Two of these sit end to end on a servo motor's shaft, and each carries one row of eight magnets, 14 mm wide, 3.5 mm thick and 40 mm long, whose crowns reach a radius of 23.2 mm. The sleeve must carry their flux. The shaft is 26.9 mm across there; a 6 mm key stands out to a radius of 16 mm and reaches 35 mm into each sleeve. The rotor turns at up to 6,000 rpm and gives 15 N m at peak, shared by the two rows, in a stator of 12 slots. It must run without marked cogging, and one pattern must serve both rows. The magnets are glued and then banded. 6,000 are needed a year.

With 8 poles and 12 slots, cogging repeats every 15°, so the two rows should stand 7.5° apart. The magnet beds are therefore turned 3.75° from the keyway. The second sleeve goes on the other way round, and one tool makes both.

The outline is the same along all 40 mm, which suits iron powder pressed in a die round a keyed core rod and sintered; it carries flux well. The beds are flat, 19.7 mm from the axis and 14.6 mm wide, with shoulders 0.6 mm high that place the magnets for gluing. There are 6.2 mm of iron under the beds, and about 3.2 mm over the corner of the keyway. Half the peak torque, 7.5 N m at 13.5 mm, presses on the key with 560 N, about 7 MPa.

CAD program (build123d, mm):

```python
"""Rotor sleeve."""

from build123d import *

STACK = 80
POLES = 8
SKEW = 7.5
BED_AT = 19.7
SLEEVE_D = 43.2
MAGNET_W = 14
MAGNET_T = 3.5
CORE_SEAT_D = 27
KEY_W = 6
KEY_SINK = 3.5


def sleeve_outline():
    """Eight magnet beds, half the skew off the keyway: the second sleeve goes on the other way round."""
    with BuildSketch() as outline:
        Circle(SLEEVE_D / 2)
        with PolarLocations(BED_AT + MAGNET_T / 2, POLES, SKEW / 2):
            RectangleRounded(MAGNET_T, MAGNET_W + 0.6, 0.25, mode=Mode.SUBTRACT)
    return outline.sketch


def sleeve_bore():
    with BuildSketch() as bore:
        Circle(CORE_SEAT_D / 2)
        RectangleRounded(CORE_SEAT_D / 2 + KEY_W - KEY_SINK + 0.3, KEY_W + 0.06, 0.3, align=(Align.MIN, Align.CENTER))
    return bore.sketch


with BuildPart() as sleeve:
    extrude(sleeve_outline(), STACK / 2)
    extrude(sleeve_bore(), STACK / 2, mode=Mode.SUBTRACT)

result = sleeve.part
```
